A drone's camera frame tilts on a motor at one side and on this pin at the other. The pin also has to lead the camera's wires through: one cable of 1.5 mm and three cores of 1 mm, which flex there at every tilt.

Take the outer face of the frame's cheek as datum. The cheek is 6 mm thick, with an 8 mm hole. A ball bearing of 8 mm bore and 5 mm width starts 11 mm out from that face; its inner ring is 10.6 mm across, and only that ring may be touched. Beyond the bearing, 2 mm is free.

The pin turns with the camera. A hard landing puts 12 N on it at the bearing. Salt spray gets everywhere here. 100 a year.

Wires rub inside this pin and salt reaches it, so it is turned from stainless steel 316 and passivated. A coated bore would wear through.

The 5 mm bore takes the cable and three cores with room to move. Both mouths open to 5.8 mm with a chamfer, so no sharp edge works on the insulation.

Between cheek and bearing runs a shoulder, 11 mm long, which sets their distance. Its 10.5 mm diameter supports the inner ring and stays inside the ring's 10.6 mm.

Both seats are 7.95 mm, which leaves 0.05 mm in the 8 mm bores for adhesive and needs no press. The pin ends 1 mm beyond the bearing and is 23 mm long in all.

Where it enters the cheek, 12 N at 13.5 mm gives 162 N mm, or 4 MPa in the hollow section. The wires set the size, not the load.

CAD program (CadQuery, mm):

```python
"""Pivot pin. Its bore, with a chamfer at each mouth, is the bush for the camera's wires."""

import cadquery as cq

LEAD_IN = 0.5
GM_H = 16
CHEEK_T = 6
PIVOT_BEARING = (8, 16, 5)  # size 688
PIN_SHOULDER_D, PIN_BORE, PIN_MOUTH, PIN_PLAY = 10.5, 5, 5.8, 0.05
PIN_SHOULDER_L = GM_H - PIVOT_BEARING[2]


def turned(points):
    """A round piece about Z, from the (radius, z) corners of its half section."""
    return cq.Workplane("XZ").polyline(points).close().revolve(360, (0, 0), (0, 1))


PIN_R = (PIVOT_BEARING[0] - PIN_PLAY) / 2
PIVOT_PIN = [(PIN_R - LEAD_IN, -CHEEK_T), (PIN_R, LEAD_IN - CHEEK_T), (PIN_R, 0), (PIN_SHOULDER_D / 2, 0),
             (PIN_SHOULDER_D / 2, PIN_SHOULDER_L), (PIN_R, PIN_SHOULDER_L), (PIN_R, GM_H + 1 - LEAD_IN), (PIN_R - LEAD_IN, GM_H + 1)]

mouth = (PIN_MOUTH - PIN_BORE) / 2
result = turned([(PIN_BORE / 2, mouth - CHEEK_T), (PIN_MOUTH / 2, -CHEEK_T), *PIVOT_PIN, (PIN_MOUTH / 2, GM_H + 1), (PIN_BORE / 2, GM_H + 1 - mouth)])
```
